Five times a year we need a holder for the servo that tilts a rover's laser scanner. It stands on the back of an upright 3 mm plate, whose face is 25 mm ahead of the tilt axis; two M3 x 8 screws come through that plate, 11 and 31 mm below the axis.

The servo's shaft lies on the axis. Its case is 40.4 mm high and 20 mm wide, centred 10.1 mm below the axis, and its nose reaches 7.5 mm past the 2.5 mm ears. The ears have holes for M4 screws 14.65 mm above and 34.85 mm below the axis, 5 mm to each side. The moving cradle turns 14 mm inboard of the ears' seat. The servo weighs 60 g and can stall at 2 N m.

A flat plate on edge does the whole job: the ears lie on its face and the upright plate meets its front edge. It is milled from 6061, and the edge threads are cut in a jig.

The thickness is 6 mm. An M4 x 8 screw through the ear then has 5.5 mm of thread, an M3 thread in the edge keeps 1.5 mm of metal on each side, and 8 mm stay free to the cradle.

The window is 41.6 x 21.2 mm, 0.6 mm clear of the case all round. Behind the case a 3.4 mm strip is enough to close the frame. In front the plate is 14.4 mm wide, because the M3 holes run about 7 mm deep there.

At stall the torque tips the plate about one end of its front edge. The farther edge screw, at least 27 mm from that end, holds it with a pull of at most 2/0.027 = 74 N.

The model, in FreeCAD:

```python
"""Servo bracket, laid flat: z runs inboard along the tilt axis from the ears' seat, x to the rear and y up.

TILT_AXIS, BENCH_X and SERVO_SCREWS_Z are measured from the rover's front axle.
"""

import FreeCAD as App
import Part
from FreeCAD import Vector

TILT_AXIS = (-23, 119)
PITCH = {2.5: 0.45, 3: 0.5, 4: 0.7, 5: 0.8, 6: 1, 8: 1.25, 12: 1.5}
CORE = {2.5: 2.05, 3: 2.5, 4: 3.3, 5: 4.2, 6: 5, 8: 6.8, 12: 10.5}


def both_sides(points):
    return [(x, side * y) for x, y in points for side in (-1, 1)]


BENCH_X = -48
SERVO_BRACKET_T = 6
SERVO_SCREWS_Z = (88, 108)
SERVO = (40.4, 20)
SERVO_OFFSET = 10.1
SERVO_HOLES = both_sides([(-34.85, 5), (14.65, 5)])


def outline(corners, thickness):
    """A plate through (x, y) corners; a third number rounds that corner."""
    points = [Vector(p[0], p[1], 0) for p in corners]
    plate = Part.Face(Part.makePolygon(points + points[:1])).extrude(Vector(0, 0, thickness))
    for x, y, radius in (p for p in corners if len(p) > 2):
        middle = Vector(x, y, thickness / 2)
        plate = plate.makeFillet(radius, [e for e in plate.Edges if e.CenterOfMass.distanceToPoint(middle) < 0.001])
    return plate


def holes(points, direction, diameter, depth):
    """Cylinders to cut from the piece, from points on its surface."""
    return [Part.makeCylinder(diameter / 2, depth, p, direction) for p in points]


def blind_threads(points, direction, size, depth):
    return holes(points, direction, size, depth) + holes(points, direction, CORE[size], depth + 2 * PITCH[size])


def bench_threads(heights, thickness):
    """M3 threads in the front edge of a bracket whose origin is the tilt axis."""
    points = [Vector(BENCH_X - TILT_AXIS[0], z - TILT_AXIS[1], thickness / 2) for z in heights]
    return blind_threads(points, Vector(1, 0, 0), 3, 6)


front = BENCH_X - TILT_AXIS[0]
bracket = outline([(front, -40), (14, -40, 4), (14, 20, 4), (-14, 20, 4), (front, -4)], SERVO_BRACKET_T)

half_x = (SERVO[1] + 1.2) / 2
half_y = (SERVO[0] + 1.2) / 2
opening = outline(
    [
        (-half_x, -SERVO_OFFSET - half_y, 2.6),
        (half_x, -SERVO_OFFSET - half_y, 2.6),
        (half_x, -SERVO_OFFSET + half_y, 2.6),
        (-half_x, -SERVO_OFFSET + half_y, 2.6),
    ],
    SERVO_BRACKET_T,
)
bracket = bracket.cut(opening)

cutters = holes([Vector(y, x, SERVO_BRACKET_T) for x, y in SERVO_HOLES], Vector(0, 0, -1), 4, SERVO_BRACKET_T)
cutters += bench_threads(SERVO_SCREWS_Z, SERVO_BRACKET_T)
for cutter in cutters:
    bracket = bracket.cut(cutter)

result = bracket
Part.show(result)
```
